Needed: 800 toothed discs a year, each the outer half of a sprocket that drives a small robot's plastic track.

The track's pins are 9.5 mm apart, in round knuckles 3.4 mm across. Between knuckles each link has a window 2.6 mm wide, measured along the pins, for a tooth. One turn must move 13 links. Nothing may reach beyond the track's tread, 2.3 mm outside the line of the pins.

At the centre a hub offers a spigot 7.8 mm across with two flats 6.4 mm apart, 1.8 mm long, and an end screw that clamps the disc. Three M3 standoff screws sit 8.2 mm from the axis, evenly spaced, one of them on the radius parallel to the flats. A tooth must stand on that same radius, in line with the inner disc's. A stalled motor puts 0.4 N m on the sprocket, 20 N at the track. It runs dry, indoors.

Thirteen links a turn at 9.5 mm put the pins on a radius of 19.85 mm. The root circle is 18.12 mm, which just clears the knuckles, and the teeth reach 21.4 mm, 1.55 mm past the pins' circle and still inside the tread.

A tooth is 4.06 mm wide where it leaves the root circle and 2.8 mm at its tip, with rounded corners. The knuckles leave 6.1 mm between them, so a worn track still drops in. With that much room the teeth need no machining, and the disc is simply laser cut. Its edges are then deburred on both faces, because the teeth rub dry on the plastic knuckles and a burr would shave them.

The sheet is 2 mm aluminium 5052-H32, which leaves 0.3 mm on each side in the link's window. At 20 N, shared between teeth, strength is no issue.

The centre hole copies the hub's two flats with 0.2 mm of play, and these carry the torque. Three curved windows take out weight between the screws.

The model, in CadQuery:

```python
"""Outer sprocket."""

import math
import cadquery as cq

SPOKES = 3
SPROCKET_T = 2
STANDOFF_R = 8.2
DISC_HOLE_D = 3.2
WINDOW_RADII, WINDOW_ANGLE, WINDOW_CORNER = (10, 14.3), 88, 1.3
SMALL_HOLE_R, SMALL_HOLE_D = 7.4, 2.5
TEETH, TIP_R, TOOTH_TIP_W, TOOTH_ROOT_W, TOOTH_R = 13, 21.4, 2.8, 4.2, 0.8
HUB_PLAY = 0.2
SPIGOT = (7.8, 6.4)
LINK_PITCH = 9.5
KNUCKLE_R = 1.7
PITCH_R = LINK_PITCH / 2 / math.sin(math.pi / TEETH)
ROOT_R = PITCH_R - KNUCKLE_R - 0.03


def polar(radius, angle):
    return radius * math.cos(math.radians(angle)), radius * math.sin(math.radians(angle))


def spoke_cuts():
    """What every disc loses: three curved windows, the standoffs' screw holes and three small holes between these."""
    inner, outer = WINDOW_RADII
    half = WINDOW_ANGLE / 2
    window = (
        cq.Workplane("XY")
        .moveTo(*polar(inner, -half))
        .lineTo(*polar(outer, -half))
        .threePointArc((outer, 0), polar(outer, half))
        .lineTo(*polar(inner, half))
        .threePointArc((inner, 0), polar(inner, -half))
        .close()
        .extrude(SPROCKET_T)
        .edges("|Z")
        .fillet(WINDOW_CORNER)
    )
    cuts = (
        cq.Workplane("XY")
        .polarArray(STANDOFF_R, 0, 360, SPOKES)
        .circle(DISC_HOLE_D / 2)
        .polarArray(SMALL_HOLE_R, 180 / SPOKES, 360, SPOKES)
        .circle(SMALL_HOLE_D / 2)
        .extrude(SPROCKET_T)
    )
    for i in range(SPOKES):
        cuts = cuts.union(window.rotate((0, 0, 0), (0, 0, 1), (180 + 360 * i) / SPOKES))
    return cuts


def sprocket():
    """A toothed disc without its bore."""
    tip = [(TIP_R, -TOOTH_TIP_W / 2), (TIP_R, TOOTH_TIP_W / 2)]
    root = [(ROOT_R - 0.5, TOOTH_ROOT_W / 2), (ROOT_R - 0.5, -TOOTH_ROOT_W / 2)]
    tooth = (
        cq.Workplane("XY")
        .polyline(tip + root)
        .close()
        .extrude(SPROCKET_T)
        .edges("|Z and >X")
        .fillet(TOOTH_R)
    )
    disc = cq.Workplane("XY").circle(ROOT_R).extrude(SPROCKET_T)
    for i in range(TEETH):
        disc = disc.union(tooth.rotate((0, 0, 0), (0, 0, 1), 360 * i / TEETH))
    return disc.cut(spoke_cuts())


# two flats take the hub's torque
bore_r, flat_y = ((size + HUB_PLAY) / 2 for size in SPIGOT)
flat_x = math.sqrt(bore_r**2 - flat_y**2)
bore = (
    cq.Workplane("XY")
    .moveTo(-flat_x, -flat_y)
    .lineTo(flat_x, -flat_y)
    .threePointArc((bore_r, 0), (flat_x, flat_y))
    .lineTo(-flat_x, flat_y)
    .threePointArc((-bore_r, 0), (-flat_x, -flat_y))
    .close()
    .extrude(SPROCKET_T)
)

result = sprocket().cut(bore)
```
